Three 2.4 mm motor leads, 9 mm apart in a row, leave a motor's housing through a 26 x 10 mm window with round ends, in a wall 7 mm thick at its middle. The piece in that window guides them past the metal edge and holds back liquid epoxy that is poured inside under vacuum and cured warm. Outside, a neighbouring casting stands 6.7 mm from the window's long centreline; the place later runs at about 90 °C, and 12,000 motors a year need one each.

The piece has to fill the window without gaps and take the heat of curing, so it is a soft silicone moulding. Its body is 26.5 x 10.5 mm, 0.5 mm larger than the window, and seals by its own squeeze. It is 7 mm long, as deep as the wall, and a 1 mm chamfer starts it into the hole.

A rim 1.5 mm thick stops it at the outer face. The rim laps the window by 1.2 mm all round, which brings it to 6.2 mm from the centreline, half a millimetre short of the casting.

The three holes are 2.4 mm, the size of the leads, so that little resin creeps along them. Core pins in the mould form them.

The model, in FreeCAD:

```python
"""Lead grommet. Guides the three phase leads through the housing's window and dams the resin; z = 0 lies under its rim."""

import FreeCAD as App
import Part
from FreeCAD import Vector

LEAD_IN = 0.5
TERMINAL_Y = 59
POWER_PITCH = 9
LEAD_D = 2.4
WINDOW_W = 26
WINDOW_L = 10
GROMMET_FIT, GROMMET_RIM, GROMMET_T, GROMMET_L = 0.5, 1.2, 1.5, 7
TERMINALS = [(k * POWER_PITCH, TERMINAL_Y) for k in (-1, 0, 1)]  # where the leads start inside the motor; only their number is used here


def slot(width, height):
    r = height / 2
    c = width / 2 - r
    return Part.Face(Part.Wire([
        Part.LineSegment(Vector(-c, -r, 0), Vector(c, -r, 0)).toShape(),
        Part.Arc(Vector(c, -r, 0), Vector(c + r, 0, 0), Vector(c, r, 0)).toShape(),
        Part.LineSegment(Vector(c, r, 0), Vector(-c, r, 0)).toShape(),
        Part.Arc(Vector(-c, r, 0), Vector(-c - r, 0, 0), Vector(-c, -r, 0)).toShape(),
    ]))


grommet = slot(WINDOW_W + GROMMET_FIT, WINDOW_L + GROMMET_FIT).extrude(Vector(0, 0, -GROMMET_L))
bottom = [e for e in grommet.Edges if abs(e.CenterOfMass.z + GROMMET_L) < 1e-4]
grommet = grommet.makeChamfer(2 * LEAD_IN, bottom)
rim = slot(WINDOW_W + 2 * GROMMET_RIM, WINDOW_L + 2 * GROMMET_RIM).extrude(Vector(0, 0, GROMMET_T))
grommet = grommet.fuse(rim).removeSplitter()
for i in range(len(TERMINALS)):
    x = (i - (len(TERMINALS) - 1) / 2) * POWER_PITCH
    grommet = grommet.cut(Part.makeCylinder(LEAD_D / 2, GROMMET_L + GROMMET_T + 2, Vector(x, 0, -GROMMET_L - 1)))

result = grommet
Part.show(result)
```
